Design the drive-end shield of a servo motor: it carries the motor on its machine and holds the front bearing. Depths run rearward from the mounting face.

- Machine: spigot 130 j6, 3.5 long; four 11 mm holes on a 165 circle, on the diagonals, with 28 mm clear behind each
- Lip seal 32 × 6, depth 4.5 to 10.5, fitted from the front
- Snap ring on the shaft, 28.3 across, depth 14.8 to 16, also fitted from the front
- Bearing 25 × 52 × 15, depth 16 to 31, clamped by a ring behind it with four M4 screws from the front, on a 63 circle
- Housing at depth 58: 140 square, corners R19, bore 129; O-ring 132 × 1.78; four M5 tie rods on the 165 circle; 3 mm dowel at X 32, Y −63.5
- Winding: keep 122 across free behind depth 50

Loads: 895 N radial on the bearing, 40 Nm, 14 kg overhung. Coolant spray, 100 °C. 5,000 a year.

Flange, neck, hub and plate in one piece, 5,000 times a year, call for a die casting in A380. The neck is an undercut between flange and plate, so four slides form it. It is 135 across its diagonal flats, which frees the mounting screws and the tie rods' nuts.

The flange is 9 thick at the neck and thins slightly outward with the draft. The neck's wall is about 3.3 at its thinnest. That is ample: 14 kg at 150 mm is 20 Nm, under 1 MPa in so wide a tube. Sixteen ribs in the front recess and eight behind stiffen the floor between hub and neck against the belt's pull.

The round fits are turned. The 52 seat ends at depth 30.75, so the bearing stands 0.25 proud and the ring clamps it, not the hub. A 30 bore lets the snap ring through. The register, 128.88, stands on four pads. The O-ring's groove is 1.35 deep and lies inside the rods and the dowel, so neither needs a seal.

CAD program (build123d, mm):

```python
"""Front shield."""

from functools import cache
from math import cos, radians, sin, sqrt, tan
from build123d import *

SIDE, CORNER_R = 140, 19
HOUSING_AT = 58
DIAGONALS, SQUARE = (45, 135, 225, 315), (0, 90, 180, 270)
STOCK, DRAFT, RIB_DRAFT, LEAD_IN = 0.5, 1.5, 3, 0.5  # on the die castings
WALL = 4
REGISTER_D, REGISTER_L, REGISTER_PLAY, ROOM_D = 129, 3, 0.12, 124  # the joint with the housing
CORD, GROOVE_W, GROOVE_H, CASE_RING_D = 1.78, 2.38, 1.35, 132  # O-rings and their face grooves
DOWEL_D = 3
DOWEL_DEPTH = 5.8
DOWEL_DRILL = 6.5
DOWEL_XY = (32, -63.5)
CLEARANCE = {2: 2.4, 2.5: 2.9, 3: 3.4, 4: 4.5, 5: 5.5}
FLANGE_R = 10
FLANGE_T = 9
BOLT_CIRCLE, BOLT_HOLE = 165, 11
SPIGOT_D, SPIGOT_H = 130, 3.5
NECK_END, NECK_AF, NECK_FLAT, NECK_RIB, NECK_FILLET = 48, 134, 57, 4, 2
NUT_AT = 49
WAIST_R, WAIST_AT = 66.5, 12.5  # the neck's corners are cut back close behind the flange
NECK_ROOM_R, PILOT_ANGLE, PLATE_POCKET = 64.6, 16, 4  # the register stands on four pads in the neck
MOAT_R, RING_R, RING_H = (56.5, 62), 52.5, 2.5
BRIDGE_ANGLE, BRIDGE_H, WEB_AT = 18, 1, 4
HUB_R, HUB_AT, SEAL_D = 24, 2.5, 32
RIB_ANGLES, RIB_T, RIB_AT, RIB_KNEE, RIB_SWEEP = (15, 35, 55, 75), 2, 3.5, 46, 12
FLOOR_AT, PAD_R, PAD_AT, PAD_SPOT = 12, 39, 10.5, 8.5
SEAL_WASHER = (4.2, 8, 1)  # DIN 7603 A, sunk in each pad under the screw's head
WASHER_AT = PAD_AT + SEAL_WASHER[2]
RETAINER_CIRCLE = 63
SEAL_AT, SEAL_W, HUB_BORE = 4.5, 6, 30  # the seal goes in and comes out from the front
SEAL_END = SEAL_AT + SEAL_W
RELIEF_AT, RELIEF_D = 13.5, 42
FRONT_BEARING, FRONT_BEARING_AT = (25, 52, 15), 16  # 6205
RETAINER_AT = FRONT_BEARING_AT + FRONT_BEARING[2]
RETAINER_D = 74
NIP = 0.25  # by which the fixed bearing stands proud, so that its retainer clamps it
SEAT_WALL = 4.5
BOSS_D = 9
ROD_D = 5
POCKET_TIP = 1.5
BASE = (Align.CENTER, Align.CENTER, Align.MIN)


def slope(angle):
    return tan(radians(angle))


def polar(radius, angle):
    return radius * cos(radians(angle)), radius * sin(radians(angle))


def spots(radius, angles, z=0):
    return [Rot(0, 0, a) * Pos(radius, 0, z) for a in angles]


def outline(points, plane=Plane.XZ):
    """A closed sketch through (u, v) or (u, v, corner radius); on the XZ plane it is a half section (radius, z)."""
    with BuildSketch(plane) as sketch:
        Polygon(*(p[:2] for p in points), align=None)
        for u, v, radius in (p for p in points if len(p) > 2):
            fillet(sketch.vertices().sort_by_distance((u, v, 0))[0], radius)
    return sketch.sketch


def sector(inner, outer, start, end, z, rib=0, corner=0):
    """Part of a ring between two angles, less half a rib at each side."""
    half = (end - start) / 2
    tip = rib / 2 / sin(radians(half))
    with BuildSketch(Plane.XY.offset(z).rotated((0, 0, start + half))) as sketch:
        Circle(outer)
        Circle(inner, mode=Mode.SUBTRACT)
        Polygon((tip, 0), (tip + outer, -outer * slope(half)), (tip + outer, outer * slope(half)), align=None, mode=Mode.INTERSECT)
        if corner:
            fillet(sketch.vertices(), corner)
    return sketch.sketch


def corner_pockets(shape, wall, inner_r, solid, z, tip_r=POCKET_TIP):
    """What is left of an outline inside its wall and outside a round wall: rooms in the corners, with the walls joined over a given width in the middle of each side."""
    with BuildSketch(Plane.XY.offset(z)) as sketch:
        add(shape)
        offset(amount=-wall)
        Circle(inner_r, mode=Mode.SUBTRACT)
        Rectangle(SIDE, solid, mode=Mode.SUBTRACT)
        Rectangle(solid, SIDE, mode=Mode.SUBTRACT)
        fillet([v for v in sketch.vertices() if min(abs(v.X), abs(v.Y)) < solid / 2 + 1e-3], tip_r)
    return sketch.sketch.faces()


def pocket(sketch, depth, draft, floor_r):
    """The drafted steel that cores a pocket; a negative depth runs to the front."""
    with BuildPart() as steel:
        extrude(sketch, amount=abs(depth), dir=(0, 0, depth), taper=draft)
        fillet(steel.faces().sort_by(Axis.Z)[-1 if depth > 0 else 0].edges(), floor_r)
    return steel.part


def rib(side_view, thickness, root_z, way):
    """A drafted rib along X with the given side view, standing on root_z toward way (1 or -1)."""
    tip = thickness / 2 - 16 * slope(RIB_DRAFT)
    with BuildPart() as part:
        extrude(outline(side_view), amount=thickness, both=True)
        extrude(outline([(-thickness / 2, root_z), (thickness / 2, root_z), (tip, root_z + 16 * way), (-tip, root_z + 16 * way)], Plane.YZ), amount=SIDE, mode=Mode.INTERSECT)
    return part.part


def boss(d, height):
    """A drafted boss, d across at its top, standing on z = 0; a negative height points to the front."""
    with BuildPart() as part:
        revolve(outline([(0, 0), (d / 2 + abs(height) * slope(RIB_DRAFT), 0), (d / 2, height), (0, height)]))
    return part.part


def blind(d, depth, thread=0, thread_depth=0):
    """A drilled hole from z = 0 toward -Z, with its point; its mouth is tapped or reamed wider."""
    mouth = [(thread / 2, 0), (thread / 2, -thread_depth), (d / 2, -thread_depth)] if thread else [(d / 2, 0)]
    with BuildPart() as hole:
        revolve(outline([(0, 0), *mouth, (d / 2, -depth), (0, -depth - d / 2 * slope(20))]))
    return hole.part


def ring_groove(bore, face, way):
    """Half section of the face groove for an O-ring of that bore."""
    middle = (bore + CORD) / 2
    return [(middle + i * GROOVE_W / 2, face + way * z) for i, z in ((-1, -1), (1, -1), (1, GROOVE_H), (-1, GROOVE_H))]


def register(face, way):
    """The turned face and spigot of a shield, from the spigot's end outward."""
    r, end = (REGISTER_D - REGISTER_PLAY) / 2, face + way * REGISTER_L
    return [(r - LEAD_IN, end), (r, end - way * LEAD_IN), (r, face), (SIDE * 0.7, face)]


def cast_spigot(face, way):
    """Half section of the register as cast, with its stock."""
    r, root, end = REGISTER_D / 2 + STOCK, face + way * STOCK, face + way * REGISTER_L
    return [(0, face), (r + 1, face), (r + 1, root), (r, root, 0.6), (r - REGISTER_L * slope(RIB_DRAFT), end), (0, end)]


@cache
def case_outline():
    with BuildSketch() as sketch:
        RectangleRounded(SIDE, SIDE, CORNER_R)
    return sketch.sketch


@cache
def front_shield_casting():
    """The die casting: two halves along the axis, and four slides round the neck."""
    front, back, middle = -STOCK, HOUSING_AT + STOCK, (FLANGE_T + NECK_END) / 2
    inside, lean = FLOOR_AT + WALL, slope(DRAFT)
    seat_r, seat_end = FRONT_BEARING[1] / 2, RETAINER_AT - NIP + STOCK
    with BuildPart() as shield:
        # Flange and plate, with the neck's room between them
        with BuildSketch(Plane.XY.offset(front)):
            RectangleRounded(SIDE, SIDE, FLANGE_R)
        extrude(amount=middle - front)
        extrude(case_outline().moved(Pos(0, 0, middle)), amount=back - middle)
        revolve(outline([(WAIST_R, FLANGE_T, 0.8), (WAIST_R + 40, FLANGE_T - 40 * lean), (WAIST_R + 40, WAIST_AT + 40 * slope(8)), (WAIST_R, WAIST_AT, 0.8)]), mode=Mode.SUBTRACT)
        for angles, flat in ((SQUARE, NECK_AF / 2), (DIAGONALS, (NECK_AF + NECK_FLAT) / 2 / sqrt(2))):
            room = [(flat, FLANGE_T + 1), (flat + 40, FLANGE_T + 1), (flat + 40, NECK_END + 40 * lean), (flat, NECK_END, NECK_FILLET)]
            for angle in angles:
                extrude(outline(room, Plane.XZ.rotated((0, 0, angle))), amount=SIDE, both=True, mode=Mode.SUBTRACT)
        flank = NECK_RIB / 2 + (SIDE - NECK_AF + 2) / 2 * slope(8)
        for angle in SQUARE:
            extrude(outline([(NECK_AF / 2 - 1, -flank), (SIDE / 2, -NECK_RIB / 2), (SIDE / 2, NECK_RIB / 2), (NECK_AF / 2 - 1, flank)], Plane.XY.offset(FLANGE_T - 2).rotated((0, 0, angle))), amount=NECK_END - FLANGE_T + 4)
        # Register, the room in the neck, and the cored bearing hub
        revolve(outline(cast_spigot(HOUSING_AT, 1)))
        end = HOUSING_AT + REGISTER_L
        revolve(outline([(0, HUB_AT - 1), (SEAL_D / 2 - 0.25, HUB_AT - 1), (SEAL_D / 2 - 0.75, SEAL_END - STOCK), (HUB_BORE / 2 - 0.6, SEAL_END - STOCK), (HUB_BORE / 2 - 0.3, RELIEF_AT + STOCK),
                         (RELIEF_D / 2 - 0.6, RELIEF_AT + STOCK), (RELIEF_D / 2 - 0.4, FRONT_BEARING_AT + STOCK), (seat_r - 0.9, FRONT_BEARING_AT + STOCK), (seat_r - 0.25, seat_end),
                         (seat_r + SEAT_WALL - 0.8, seat_end), (seat_r + SEAT_WALL, inside, 1.5), (ROOM_D / 2 - (end - inside) * lean, inside, 2), (ROOM_D / 2, end), (0, end)]), mode=Mode.SUBTRACT)
        between = (PILOT_ANGLE / 2, 90 - PILOT_ANGLE / 2)
        bay = pocket(sector(ROOM_D / 2 - 8, NECK_ROOM_R, *between, end, corner=2.8), inside - end, DRAFT, 1.2)
        gap = pocket(sector(ROOM_D / 2 - 8, NECK_ROOM_R + 3, *between, end), back - end, RIB_DRAFT, 0.5)
        with Locations(spots(0, SQUARE)):
            add(bay, mode=Mode.SUBTRACT)
            add(gap, mode=Mode.SUBTRACT)
        with Locations(spots(RETAINER_CIRCLE / 2, SQUARE, inside - 1)):
            add(boss(BOSS_D, seat_end - inside + 1))
        stay = rib([(seat_r + 2, inside - 1), (NECK_ROOM_R, inside - 1), (NECK_ROOM_R, inside + 5), (seat_r + 2, inside + 11)], 3.2, inside - 1, 1)
        with Locations(spots(0, [22.5 + 45 * k for k in range(8)])):
            add(stay)
        # Shallow pockets in the plate's corners, round the bosses of the tie rods and the dowel
        add([pocket(mouth, -PLATE_POCKET, RIB_DRAFT, 0.5) for mouth in corner_pockets(case_outline(), 2, NECK_AF / 2 + 2.2, 42, back, 0.9)], mode=Mode.SUBTRACT)
        for d, places in ((BOLT_HOLE + 4, [polar(BOLT_CIRCLE / 2, a) for a in DIAGONALS]), (BOSS_D + 2, [DOWEL_XY])):
            with Locations([(*place, back - PLATE_POCKET - 1) for place in places]):
                add(boss(d, PLATE_POCKET + 1))
        # Cored leads for the holes that are drilled
        with Locations((*DOWEL_XY, back)):
            add(boss(DOWEL_D - 1, -5), mode=Mode.SUBTRACT)
        for start, depth, d, radius, angles in ((front, 8, BOLT_HOLE - 0.7, BOLT_CIRCLE / 2, DIAGONALS), (back, -8, CLEARANCE[5] - 1, BOLT_CIRCLE / 2, DIAGONALS), (seat_end, -11, CLEARANCE[4] - 0.6, RETAINER_CIRCLE / 2, SQUARE)):
            with Locations(spots(radius, angles, start)):
                add(boss(d - 2 * abs(depth) * slope(RIB_DRAFT), depth), mode=Mode.SUBTRACT)
        # Spigot, moat, inner ring and the dish over the ribs
        revolve(outline([(0, 0), (SPIGOT_D / 2 + STOCK + 0.2, 0), (SPIGOT_D / 2 + STOCK, -SPIGOT_H), (0, -SPIGOT_H)]))
        moat = (FLOOR_AT + SPIGOT_H) * slope(2.5)
        revolve(outline([(0, -SPIGOT_H), (MOAT_R[1], -SPIGOT_H), (MOAT_R[1] - moat, FLOOR_AT, 1), (MOAT_R[0] + moat, FLOOR_AT, 1), (MOAT_R[0], -RING_H, 0.8), (RING_R + 0.8, -RING_H),
                         (RIB_KNEE, RIB_AT, RIB_SWEEP), (HUB_R + 0.8, RIB_AT), (HUB_R - 0.7, HUB_AT - STOCK), (0, HUB_AT - STOCK)]), mode=Mode.SUBTRACT)
        # Bridges, cored from behind, and low webs across the moat
        bridge = pocket(sector(MOAT_R[0] - 1.6, MOAT_R[1] + 1.6, -BRIDGE_ANGLE / 2 - 1, BRIDGE_ANGLE / 2 + 1, FLOOR_AT + 1), -FLOOR_AT - 1 - BRIDGE_H, RIB_DRAFT, 0.4)
        hollow = pocket(sector(MOAT_R[0] - 1.2, MOAT_R[1] - 0.2, 2.5 - BRIDGE_ANGLE / 2, BRIDGE_ANGLE / 2 - 2.5, inside, corner=2), WALL - BRIDGE_H - inside, RIB_DRAFT, 0.8)
        with Locations(spots(0, DIAGONALS)):
            add(bridge)
            add(hollow, mode=Mode.SUBTRACT)
        web = rib([(MOAT_R[0] - 1, WEB_AT), (MOAT_R[1] + 1, WEB_AT), (MOAT_R[1] + 1, FLOOR_AT + 1), (MOAT_R[0] - 1, FLOOR_AT + 1)], RIB_T + 1, FLOOR_AT + 1, -1)
        with Locations(spots(0, [q + a for q in SQUARE for a in (RIB_ANGLES[0], RIB_ANGLES[-1])])):
            add(web)
        # Sixteen pockets leave the ribs standing; the four wide ones have a pad for a screw
        grown = (RIB_AT + SPIGOT_H) * slope(RIB_DRAFT)
        quarter = [sector(HUB_R - grown, RING_R + 0.1, *angles, -SPIGOT_H, RIB_T - 2 * grown, 2) for angles in zip((-RIB_ANGLES[0], *RIB_ANGLES), RIB_ANGLES)]
        steel = [pocket(mouth, FLOOR_AT + SPIGOT_H, RIB_DRAFT, 0.9) for mouth in quarter]
        with Locations(spots(0, SQUARE)):
            add(steel, mode=Mode.SUBTRACT)
        pad = pocket(sector(HUB_R - 1, PAD_R, -RIB_ANGLES[0], RIB_ANGLES[0], FLOOR_AT + 1), PAD_AT - STOCK - FLOOR_AT - 1, 6, 0.5)
        with Locations(spots(0, SQUARE)):
            add(pad)
        with Locations(spots(RETAINER_CIRCLE / 2, SQUARE, PAD_AT - STOCK)):
            add(boss(CLEARANCE[4] - 1, 3.5), mode=Mode.SUBTRACT)
    return shield.part


def front_bore():
    """The turned inside of the hub, from the rear: bearing seat, room for the circlip, shaft opening."""
    seat, face = FRONT_BEARING[1] / 2, RETAINER_AT - NIP
    return [(seat + LEAD_IN, face), (seat, face - LEAD_IN), (seat, FRONT_BEARING_AT), (RELIEF_D / 2, FRONT_BEARING_AT), (RELIEF_D / 2, RELIEF_AT), (HUB_BORE / 2, RELIEF_AT), (HUB_BORE / 2, SEAL_END - 1)]


def seal_bore():
    """From the front: lead-in, the seal's seat and its shoulder."""
    return [(SEAL_D / 2 + 0.3, HUB_AT), (SEAL_D / 2, HUB_AT + 1), (SEAL_D / 2, SEAL_END), (HUB_BORE / 2 - 1, SEAL_END)]


def flange_face():
    """The turned spigot and mounting face, from the spigot's end outward."""
    return [(SPIGOT_D / 2 - LEAD_IN, -SPIGOT_H), (SPIGOT_D / 2, LEAD_IN - SPIGOT_H), (SPIGOT_D / 2, 0), (SIDE * 0.7, 0)]


@cache
def make_front_shield():
    with BuildPart() as shield:
        add(front_shield_casting())
        revolve(outline([*flange_face(), (SIDE * 0.7, -SPIGOT_H)]), mode=Mode.SUBTRACT)
        revolve(outline([*register(HOUSING_AT, 1), (SIDE * 0.7, HOUSING_AT + REGISTER_L)]), mode=Mode.SUBTRACT)
        revolve(outline([(0, RETAINER_AT + 1), (RETAINER_D / 2 + 1, RETAINER_AT + 1), (RETAINER_D / 2 + 1, RETAINER_AT - NIP), *front_bore(), (0, SEAL_END - 1)]), mode=Mode.SUBTRACT)
        revolve(outline([(0, HUB_AT), *seal_bore(), (0, SEAL_END)]), mode=Mode.SUBTRACT)
        with Locations((0, 0, HUB_AT - 1)):
            Cylinder(HUB_R + 0.5, 1, align=BASE, mode=Mode.SUBTRACT)
        revolve(outline(ring_groove(CASE_RING_D, HOUSING_AT, -1)), mode=Mode.SUBTRACT)
        # One drill makes each mounting hole and the nut's seat behind it
        with Locations(spots(BOLT_CIRCLE / 2, DIAGONALS)):
            Cylinder(BOLT_HOLE / 2, NUT_AT, align=BASE, mode=Mode.SUBTRACT)
            Cylinder(CLEARANCE[ROD_D] / 2, HOUSING_AT, align=BASE, mode=Mode.SUBTRACT)
        with Locations(spots(RETAINER_CIRCLE / 2, SQUARE)):
            Cylinder(PAD_SPOT / 2, WASHER_AT, align=BASE, mode=Mode.SUBTRACT)
            Cylinder(CLEARANCE[4] / 2, RETAINER_AT, align=BASE, mode=Mode.SUBTRACT)
        with Locations((*DOWEL_XY, HOUSING_AT)):
            add(blind(DOWEL_D - 0.2, DOWEL_DRILL, DOWEL_D, DOWEL_DEPTH), mode=Mode.SUBTRACT)
    return shield.part


result = make_front_shield()
```
